A table-top robot arm stands on this base, held by four M10 bolts at 160 x 200 mm round the waist axis; 1,500 are needed a year, sealed to IP67 against coolant. From above it takes a drive unit with a 176 mm flange, notched 30 mm wide round the overrun pin, 157 mm over the table, a 146 mm spigot 4 mm long and six M6 screws on a 162 mm circle, whose 60 mm square motor hangs 48 mm ahead of the axis, down to 40 mm over the table, from a plate that is 64 mm wide in front and ends 80 mm ahead of the axis. A 120 x 114 mm connector panel closes the rear, 113 mm behind the axis and centred 78 mm up, and a 118 x 86 mm lid over four C cells closes the left side, 89 mm out and 61 mm up; the arm tips the base with up to 258 N m, and an overrun pin, 14 mm thick and pressed 30 mm deep 83 mm behind the axis, is pushed sideways with 8.3 kN, 19 mm above the top.

The base is a hollow box with three openings, so I cast it in A356 in a gravity die, round a sand core that is shaken out through them, harden it to T6 and mill the faces. The walls are about 5 mm with 1.5 degrees of draft. A 6 mm floor closes the underside, so there is no bottom cover to seal.

The top deck is 12 mm thick, two diameters of thread for the M6 screws. These threads run through into the room, so they and the flange get liquid sealant. Its opening runs forward as a slot 66 mm wide, ending 81 mm ahead of the axis. That passes the motor with 3 mm to spare at its sides and front, and the motor's plate with 1 mm.

The overrun pin needs metal of its own. It presses its hole with 6 · 8,300 · (19 + 15) / (14 · 30²) + 8,300 / (14 · 30) = 154 MPa, so a 30 mm boss stands round it under the deck. A356 yields at about 180 MPa in temper T6 but at about 100 MPa as cast, so the base must not be used unhardened.

The foot is 196 x 236 mm and 15 mm thick. Its left edge is cut back 4 mm between two 36 mm pads, which locate the robot against a straight edge. That edge may be no higher than the foot, as the lid above it, 9.8 mm thick with its gasket, stands 0.8 mm further out than the pads.

The model, in FreeCAD:

```python
"""Base."""

import math
import FreeCAD as App
import Part
from FreeCAD import Vector

WALL = 5
STOCK = 1.5
DRAFT = math.tan(math.radians(1.5))
LEAD_IN = 0.5
PITCH = {3: 0.5, 4: 0.7, 5: 0.8, 6: 1, 8: 1.25, 10: 1.5}
CLEAR = {3: 3.4, 4: 4.5, 5: 5.5, 6: 6.6, 10: 11}


def circle_of(count, d, start=0):
    """Places evenly spaced on a bolt circle."""
    return [(d / 2 * math.cos(math.radians(start + 360 * k / count)), d / 2 * math.sin(math.radians(start + 360 * k / count))) for k in range(count)]


def corners_of(u, v, at=(0, 0)):
    return [(at[0] + a * u, at[1] + b * v) for a, b in ((1, 1), (-1, 1), (-1, -1), (1, -1))]


# Rounded rectangles are given as (u0, u1, v0, v1, r)
STOPS = {"J1": dict(shank=14, sunk=30)}
FOOT_W, FOOT_L, FOOT_H, FOOT_HOLES = 196, 236, 15, corners_of(80, 100)  # four M10 bolts
FOOT_PAD, FOOT_RELIEF = 36, 4  # the left edge locates the robot by a pad at each end
COLUMN_R, BASE_H, DECK = 95, 157, 12
REAR_W, REAR_Y, REAR_H = 124, 113, 139
PANEL_Z = 78
PANEL_SCREWS = [(u, v) for u in (-54, 54) for v in (-50, 10, 50)]
PANEL_WINDOW = (-46, 46, -49, 49, 11)
BATTERY_X = 89
BATTERY_Z = 61
BATTERY_W = 118
BATTERY_H = 86
BATTERY_SCREWS = corners_of(53.5, 37.5)
BATTERY_WINDOW = (-54.5, 54.5, -29, 29, 5.5)
HOLDER_SCREWS = [(s * 35, s * 33.5) for s in (-1, 1)]
CASE_PILOT = 146
CASE_SCREWS = (6, 6, 162, 0)
J1_TEETH = (40, 56)
J1_MODULE = 1
J1_MOTOR_Y = -J1_MODULE * sum(J1_TEETH) / 2
J1_STOP_R = 83
J1_STOP_BOSS = 30
PILOT_DEPTH = 5  # seat of the drive unit's spigot; the overrun pin's boss stands in under it


def outline(rectangle, height=0, grow=0):
    """A wire of straights and tangent arcs."""
    u0, u1, v0, v1, r = rectangle
    u0, u1, v0, v1, r = u0 - grow, u1 + grow, v0 - grow, v1 + grow, r + grow
    c = r * (1 - math.sqrt(0.5))

    def line(a, b):
        return Part.LineSegment(Vector(*a, height), Vector(*b, height)).toShape()

    def arc(a, b, c):
        return Part.Arc(Vector(*a, height), Vector(*b, height), Vector(*c, height)).toShape()

    return Part.Wire([
        line((u0 + r, v0), (u1 - r, v0)),
        arc((u1 - r, v0), (u1 - c, v0 + c), (u1, v0 + r)),
        line((u1, v0 + r), (u1, v1 - r)),
        arc((u1, v1 - r), (u1 - c, v1 - c), (u1 - r, v1)),
        line((u1 - r, v1), (u0 + r, v1)),
        arc((u0 + r, v1), (u0 + c, v1 - c), (u0, v1 - r)),
        line((u0, v1 - r), (u0, v0 + r)),
        arc((u0, v0 + r), (u0 + c, v0 + c), (u0 + r, v0)),
    ])


def prism(plane, rectangle, start, end):
    solid = Part.Face(outline(rectangle, start)).extrude(Vector(0, 0, end - start))
    return solid.transformed(plane.toMatrix())


def drafted(rectangle, high):
    """A solid that narrows upward to the rectangle: walls with draft."""
    return Part.makeLoft([outline(rectangle, 0, high * DRAFT), outline(rectangle, high)], True, True)


def turned(*profile):
    """A solid of revolution about Z, from points (radius, height)."""
    points = [Vector(r, 0, z) for r, z in profile]
    return Part.Face(Part.makePolygon(points + points[:1])).revolve(Vector(0, 0, 0), Vector(0, 0, 1), 360)


def disc(d, start, end, x=0, y=0):
    return Part.makeCylinder(d / 2, end - start, Vector(x, y, start))


def block(x0, x1, y0, y1, z0, z1):
    return Part.makeBox(x1 - x0, y1 - y0, z1 - z0, Vector(x0, y0, z0))


def at_height(shape, height):
    """The edges that lie flat at that height."""
    return [e for e in shape.Edges if all(abs(v.Z - height) < 1e-3 for v in e.Vertexes)]


def eased(solid, height, radius):
    return solid.makeFillet(radius, at_height(solid, height))


def sink(tool, plane, places):
    """Copies of a cutter at places on a plane."""
    return [tool.transformed((plane * App.Placement(Vector(u, v, 0), App.Rotation())).toMatrix()) for u, v in places]


def bore(plane, d, depth, places=((0, 0),), lead=LEAD_IN, above=4):
    """A flat-floored seat with a lead-in at its mouth; the cutter clears what stands above it."""
    return sink(turned((0, -depth), (d / 2, -depth), (d / 2, -lead), (d / 2 + lead, 0), (d / 2 + lead, above), (0, above)), plane, places)


def drill(plane, d, depth, places):
    return sink(disc(d, -depth, 2), plane, places)


def tap(plane, thread, depth, places):
    """Blind threads; the tap drill goes two pitches deeper and ends in its point."""
    core, deep = (thread - PITCH[thread]) / 2, depth + 2 * PITCH[thread]
    return sink(turned((0, -deep - core * 0.36), (core, -deep), (core, -depth), (thread / 2, -depth), (thread / 2, 2), (0, 2)), plane, places)


def reaming_drill(d):
    return round(d - (0.5 if d > 13 else 0.2), 1)


def ream(plane, d, depth, places):
    """Blind holes for pins; the drill goes deeper and ends in its point."""
    core = reaming_drill(d) / 2
    return sink(turned((0, -depth - 1 - core * 0.36), (core, -depth - 1), (core, -depth), (d / 2, -depth), (d / 2, 1), (0, 1)), plane, places)


def bolts(screws):
    return circle_of(screws[0], screws[2], screws[3])


def left(x, y=0, z=0):
    """A face that looks to +x; its u and v are y and z."""
    return App.Placement(Vector(x, y, z), App.Rotation(Vector(0, 1, 0), Vector(0, 0, 1), Vector(1, 0, 0)))


def right(x, y=0, z=0):
    """A face that looks to -x; its u and v are y and -z."""
    return App.Placement(Vector(x, y, z), App.Rotation(Vector(0, 1, 0), Vector(0, 0, -1), Vector(-1, 0, 0)))


def rear(y, x=0, z=0):
    """A face that looks to +y; its u and v are -x and z."""
    return App.Placement(Vector(x, y, z), App.Rotation(Vector(-1, 0, 0), Vector(0, 0, 1), Vector(0, 1, 0)))


def top(z, x=0, y=0):
    return App.Placement(Vector(x, y, z), App.Rotation())


MARK_D, MARK_DEPTH = 2.5, 1.2


def zero_mark(plane):
    r = MARK_D / 2
    return sink(turned((0, -MARK_DEPTH - r * 0.6), (r, -MARK_DEPTH), (r, 2), (0, 2)), plane, [(0, 0)])


FOOT_OUTLINE = (-FOOT_W / 2, FOOT_W / 2, -FOOT_L / 2, FOOT_L / 2, 3)


def base_outside():
    """Column, panel box, battery box and foot, with stock left on the machined faces."""
    high, boss_h = BASE_H + 1, BATTERY_Z + BATTERY_H / 2 + 1
    panel_box = eased(drafted((-REAR_W / 2, REAR_W / 2, 0, REAR_Y + STOCK, 5), REAR_H), REAR_H, 3)
    battery_box = eased(drafted((0, BATTERY_X + STOCK, -BATTERY_W / 2 - 1, BATTERY_W / 2 + 1, 4), boss_h), boss_h, 1.5)
    margin = 10
    foot = block(-FOOT_W / 2 - margin, FOOT_W / 2 + margin, -FOOT_L / 2 - margin, FOOT_L / 2 + margin, -STOCK, FOOT_H)

    body = Part.makeCone(COLUMN_R + high * DRAFT, COLUMN_R, high)
    body = body.fuse(panel_box).removeSplitter()

    # where the panel box meets the column
    def on_column(v):
        return abs(math.hypot(v.X, v.Y) - COLUMN_R - (high - v.Z) * DRAFT) < 0.01

    seam = [e for e in body.Edges if 1 < e.CenterOfMass.z < REAR_H + 1 and e.CenterOfMass.y > 1 and all(on_column(v) for v in e.Vertexes)]
    body = body.makeFillet(3, seam)
    body = body.fuse(battery_box).removeSplitter()
    body = body.fuse(foot).removeSplitter()

    # where the walls rise from the foot
    walls = [e for e in at_height(body, FOOT_H) if abs(e.CenterOfMass.x) < FOOT_W / 2 + margin / 2 and abs(e.CenterOfMass.y) < FOOT_L / 2 + margin / 2]
    return body.makeFillet(1.5, walls)


def base_room():
    boss = BASE_H - STOPS["J1"]["sunk"] - 8
    room = Part.makeCone(COLUMN_R - WALL + 3.5, COLUMN_R - WALL, BASE_H - DECK - 6, Vector(0, 0, 6))
    room = eased(eased(room, 6, 4), BASE_H - DECK, 3)
    room = room.cut(block(BATTERY_X - 7, FOOT_W, -FOOT_W, FOOT_W, 0, BATTERY_Z + BATTERY_H / 2 + WALL + 2))
    room = room.fuse(prism(rear(0, z=PANEL_Z), (-REAR_W / 2 + WALL, REAR_W / 2 - WALL, -PANEL_Z + 10, REAR_H - PANEL_Z - WALL - 1, 5), 20, REAR_Y - 12))
    room = room.fuse(prism(rear(0, z=PANEL_Z), PANEL_WINDOW, 20, REAR_Y - 3))
    room = room.fuse(prism(left(0, z=BATTERY_Z), (-55, 55, 8 - BATTERY_Z, 38, 6), 20, BATTERY_X - 11.5))
    room = room.cut([Part.makeCylinder(6, 11.5, Vector(BATTERY_X - 11.5, u, BATTERY_Z + v), Vector(1, 0, 0)) for u, v in HOLDER_SCREWS])
    room = room.fuse(prism(left(0, z=BATTERY_Z), BATTERY_WINDOW, 20, BATTERY_X - 3))
    room = room.fuse(disc(CASE_PILOT - 2 * STOCK, BASE_H - DECK - 1, BASE_H + 20))
    room = room.cut(eased(disc(J1_STOP_BOSS, boss, BASE_H - PILOT_DEPTH + STOCK, 0, J1_STOP_R), boss, 4))
    room = room.fuse(prism(top(0), (-33, 33, J1_MOTOR_Y - 33, 0, 11), BASE_H - DECK - 1, BASE_H + 20))  # lets the motor and its plate pass
    return room.removeSplitter()


panel, battery, relief = rear(REAR_Y, z=PANEL_Z), left(BATTERY_X, z=BATTERY_Z), FOOT_L / 2 - FOOT_PAD
base = base_outside()
base = base.cut(base_room())
base = base.common(prism(top(0), FOOT_OUTLINE, 0, BASE_H))
base = base.cut(block(FOOT_W / 2 - FOOT_RELIEF, FOOT_W, -relief, relief, 0, FOOT_H + 2))
base = base.cut(block(-FOOT_W, FOOT_W, REAR_Y, FOOT_L, FOOT_H + 2, BASE_H))
base = base.cut(block(BATTERY_X, FOOT_W, -FOOT_L, FOOT_L, FOOT_H + 2, BATTERY_Z + BATTERY_H / 2 + 2))
base = base.cut([prism(panel, PANEL_WINDOW, -4, 1), prism(battery, BATTERY_WINDOW, -4, 1)]).removeSplitter()
base = base.cut(bore(top(BASE_H), CASE_PILOT, PILOT_DEPTH))
base = base.cut(ream(top(BASE_H), STOPS["J1"]["shank"], STOPS["J1"]["sunk"] + 0.5, [(0, J1_STOP_R)]))
base = base.cut(drill(top(BASE_H), 6, DECK + 0.5, bolts(CASE_SCREWS)))
base = base.cut(drill(top(FOOT_H), CLEAR[10], FOOT_H, FOOT_HOLES))
base = base.cut(tap(panel, 4, 8, PANEL_SCREWS))
base = base.cut(tap(battery, 4, 8, BATTERY_SCREWS))
base = base.cut(tap(battery, 3, 5, HOLDER_SCREWS))
base = base.cut(zero_mark(right(-COLUMN_R, 0, BASE_H - 5)))

result = base.removeSplitter()
Part.show(result)
```
